Inside a flat microwave chamber a part on a turning stem matches the wave to the sample. At some angles it must disturb the wave strongly; parked by the rear wall it must hardly matter. Datum: the stem's axis at the chamber's mid-height.

1. The chamber is 25 mm high, with the electric field upright. Its rear wall is 48 mm from the axis.
2. A plastic liner round the sample comes within 41.7 mm of the axis.
3. The stem has a spigot 5.95 mm across above a shoulder at z = -3.5. A 3.1 mm cross hole at z = 0 fixes the angle.
4. 400 W at 2.45 GHz, with no arcing.
5. It turns endlessly, at 180°/s.
6. 300 a year.

An upright field is disturbed by metal that stands along it, and much less by metal that lies across it. So the tuning is done by a round slug, 16 mm across and 17 mm high, and the arm that carries it is flat, 7 mm thick.

The slug's axis is 28 mm from the stem. Its edge sweeps a 36 mm radius, which clears the liner by 5.7 mm and the rear wall by 12. Above and below it 4 mm of air remain, enough to couple strongly without closing the gap. Its exact size should be trimmed on a prototype.

It is milled from 6061, which conducts well, and tumbled, because sharp edges start arcs. A 6 mm hole fits the spigot, and the arm rests on its shoulder. An M3 hole through the tail takes a set screw that enters the cross hole and fixes the angle.

The model, in CadQuery:

```python
"""Deflector. Its flat arm lies square to the field, and hardly reflects. The head is a capacitive slug: the tuner swings it through the standing wave, or parks it by the rear wall, where the field is weak."""

import cadquery as cq

VANE_THROW, VANE_HEAD, VANE_ARM, VANE_TAIL = 28, (16, 17), (10, 7), 7  # the head's diameter and height; the arm's width and height

(d, height), (width, t) = VANE_HEAD, VANE_ARM
neck = VANE_THROW - d / 2

vane = (
    cq.Workplane("XY")
    .polyline([
        (-VANE_TAIL, -width / 2),
        (neck - 6, -width / 2),
        (VANE_THROW - 1.5, 0.2 - d / 2),
        (VANE_THROW - 1.5, d / 2 - 0.2),
        (neck - 6, width / 2),
        (-VANE_TAIL, width / 2),
    ])
    .close()
    .extrude(t / 2, both=True)
    .edges("|Z").edges("<X").fillet(3)
)
head = cq.Workplane("XY", origin=(VANE_THROW, 0, 0)).circle(d / 2).extrude(height / 2, both=True)
bore = cq.Workplane("XY").circle(6 / 2).extrude(t / 2, both=True)
tail_hole = cq.Workplane("YZ", origin=(-VANE_TAIL, 0, 0)).circle(3 / 2).extrude(6)

result = vane.union(head).cut(bore).cut(tail_hole)
```
